Three members of a cargo drone's landing frame meet here, their axes crossing at one point in the middle of a side bar: the bar itself, a 30 mm tube that runs through; a crossbar, also 30 mm, whose end lies 17.5 mm from the point, which leads level inward and has a 4.1 mm rivet hole in its underside, 42 mm from the point; and a strut that rises outward at 55 degrees above level. The strut's fork has a slot of 8.2 mm for a tongue, an M5 screw parallel to the side bar, and tips that reach 7 mm past that screw. The crossbar brings down 490 N, half of the slung load, the strut may carry 600 N, the side bar is carbon tube and must not be drilled at its middle, where it bends most, and 200 fittings a year are needed.

The side bar may not be drilled, so this fitting grips it. The run is 44 mm long, bored 30.2 mm and slit through a lug on its underside. Two M4 screws in that lug pinch it on the tube.

The crossbar ends here, and glue suits it better. Its socket is 36 mm outside and 40.5 mm deep. On some 3,800 mm² of bond, even a 600 N pull would make under 0.2 MPa. A rivet adds a second hold.

For the strut there is a tongue 8 mm thick with its hole 30 mm from the side bar's axis. The fork's tips then stop at 23 mm and clear the run, which has a radius of 18.5 mm. All three axes cross at one point, so the strut's force doesn't twist the bar. With arms in three directions and 200 a year, the piece is milled from 6061.

The part in FreeCAD (millimetres):

```python
"""Strut tee. The three axes cross at the origin: the side bar lies along y, the crossbar leads inward along +z, and +x points down."""

import FreeCAD as App
import Part
from FreeCAD import Vector
from math import asin, atan2, cos, degrees, radians, sin, sqrt, tan

ARM_Z = 1060  # plane of the arms above the ground
ARM_COUNT = 8
ARM_PITCH = 360 / ARM_COUNT
FRAME_D = 30
TUBE_GAP = 0.2
LEAD_IN = 0.5
CLEAR = {3: 3.4, 4: 4.5, 5: 5.5, 6: 6.6, 8: 9}
RIVET_HOLE = 4.1
SLIT_W = 2
RING_R = 730
COLLAR_EAR_Y = 44
TONGUE_T = 8
TONGUE_END = 8
TONGUE_BLEND = 4.2
_half = radians(ARM_PITCH / 2)
RING_APOTHEM = RING_R * cos(_half) + COLLAR_EAR_Y * sin(_half)
STRUT_TEE_EAR = 30
TRACK = 984
SLEEVE_D = 42
SPLAY = 16.5
SKID_Z = SLEEVE_D / 2
CROSSBAR_Z = 548
TEE_R, TEE_L, TEE_BOSS_R, TEE_FLOOR, TEE_H, TEE_RIVET = 18.5, 44, 18, 17.5, 58, 42
TEE_LUG, TEE_LUG_HALF, TEE_LUG_BLEND, TEE_SHOULDER = 29, 8, 8.2, 21.5  # the run is slit, and pinches the side bar
TEE_PINCH = [(24.5, s * 12) for s in (1, -1)]
X, Y, Z = Vector(1, 0, 0), Vector(0, 1, 0), Vector(0, 0, 1)
ORIGIN = Vector(0, 0, 0)


def polar(r, angle):
    """A point in the XZ plane."""
    return Vector(r * cos(radians(angle)), 0, r * sin(radians(angle)))


def leg_x(z):
    return TRACK / 2 - (z - SKID_Z) * tan(radians(SPLAY))


STRUT_RUN = (RING_APOTHEM - leg_x(CROSSBAR_Z), ARM_Z - CROSSBAR_Z)
STRUT_ANGLE = degrees(atan2(STRUT_RUN[1], STRUT_RUN[0]))


def hole(at, way, d, depth):
    """A hole that opens toward way."""
    return Part.makeCylinder(d / 2, depth, at, way * -1)


def line(a, b):
    return Part.LineSegment(a, b).toShape()


def arc(a, b, centre):
    """The shorter arc from a to b."""
    middle = ((a + b) * 0.5 - centre).normalize() * (a - centre).Length
    return Part.Arc(a, centre + middle, b).toShape()


def slab(edges, thickness):
    """A profile in the XZ plane, extruded evenly to both sides."""
    face = Part.Face(Part.Wire(edges))
    face.translate(Vector(0, -thickness / 2, 0))
    return face.extrude(Vector(0, thickness, 0))


def tee():
    """The run lies along y and comes off its tube; the socket points to +z, and is bonded and riveted."""
    blend_z = -TEE_LUG_HALF - TEE_LUG_BLEND
    blend_x = sqrt((TEE_R + TEE_LUG_BLEND) ** 2 - blend_z ** 2)
    blend = Vector(blend_x, 0, blend_z)
    root = blend * (TEE_R / (TEE_R + TEE_LUG_BLEND))
    side = Vector(-TEE_R, 0, 0)
    corners = [
        side,
        Vector(-TEE_R, 0, TEE_R),
        Vector(TEE_SHOULDER, 0, TEE_R),
        Vector(TEE_LUG, 0, TEE_LUG_HALF),
        Vector(TEE_LUG, 0, -TEE_LUG_HALF),
        Vector(blend_x, 0, -TEE_LUG_HALF),
    ]
    edges = [line(a, b) for a, b in zip(corners, corners[1:])]
    edges += [arc(corners[-1], root, blend), arc(root, side, ORIGIN)]
    return slab(edges, TEE_L).fuse(Part.makeCylinder(TEE_BOSS_R, TEE_H))


def ear(reach, angle):
    """The tongue for the strut, blended into the run, with a quarter of the run's section behind it."""
    def point(along, across):
        a = radians(angle)
        return Vector(along * cos(a) - across * sin(a), 0, along * sin(a) + across * cos(a))

    blend_y = TONGUE_END + TONGUE_BLEND
    blend_x = sqrt((TEE_R + TONGUE_BLEND) ** 2 - blend_y ** 2)
    root = degrees(asin(blend_y / (TEE_R + TONGUE_BLEND)))
    start, end = Vector(-TEE_R, 0, 0), Vector(0, 0, -TEE_R)
    root_1, root_2 = polar(TEE_R, angle - root), polar(TEE_R, angle + root)
    foot_1, foot_2 = point(blend_x, -TONGUE_END), point(blend_x, TONGUE_END)
    tip_1, tip_2 = point(reach, -TONGUE_END), point(reach, TONGUE_END)
    edges = [
        arc(start, root_1, ORIGIN),
        arc(root_1, foot_1, point(blend_x, -blend_y)),
        line(foot_1, tip_1),
        Part.Arc(tip_1, point(reach + TONGUE_END, 0), tip_2).toShape(),
        line(tip_2, foot_2),
        arc(foot_2, root_2, point(blend_x, blend_y)),
        arc(root_2, end, ORIGIN),
        line(end, ORIGIN),
        line(ORIGIN, start),
    ]
    screw = hole(polar(reach, angle) + Y * (TONGUE_T / 2), Y, CLEAR[5], TONGUE_T)
    return slab(edges, TONGUE_T).cut(screw)


def tee_pinch():
    """The slit through the lug, and its two screw holes."""
    cuts = [Part.makeBox(TEE_LUG, TEE_L, SLIT_W, Vector(0, -TEE_L / 2, -SLIT_W / 2))]
    for x, y in TEE_PINCH:
        cuts.append(hole(Vector(x, y, -TEE_LUG_HALF), -Z, CLEAR[4], TEE_LUG_HALF))
        cuts.append(hole(Vector(x, y, 0), -Z, 4, TEE_R))
    return cuts


bore = FRAME_D + TUBE_GAP
fitting = tee().fuse(ear(STRUT_TEE_EAR, -90 - STRUT_ANGLE)).removeSplitter()
cuts = [
    hole(Vector(0, TEE_L / 2, 0), Y, bore, TEE_L),
    hole(Vector(0, 0, TEE_H), Z, bore, TEE_H - TEE_FLOOR),
    Part.makeCone(bore / 2 - LEAD_IN, bore / 2 + LEAD_IN, 2 * LEAD_IN, Vector(0, 0, TEE_H - 2 * LEAD_IN)),
    hole(Vector(TEE_R, 0, TEE_RIVET), X, RIVET_HOLE, TEE_R / 2),
]
for tool in cuts + tee_pinch():
    fitting = fitting.cut(tool)

result = fitting.removeSplitter()
Part.show(result)
```
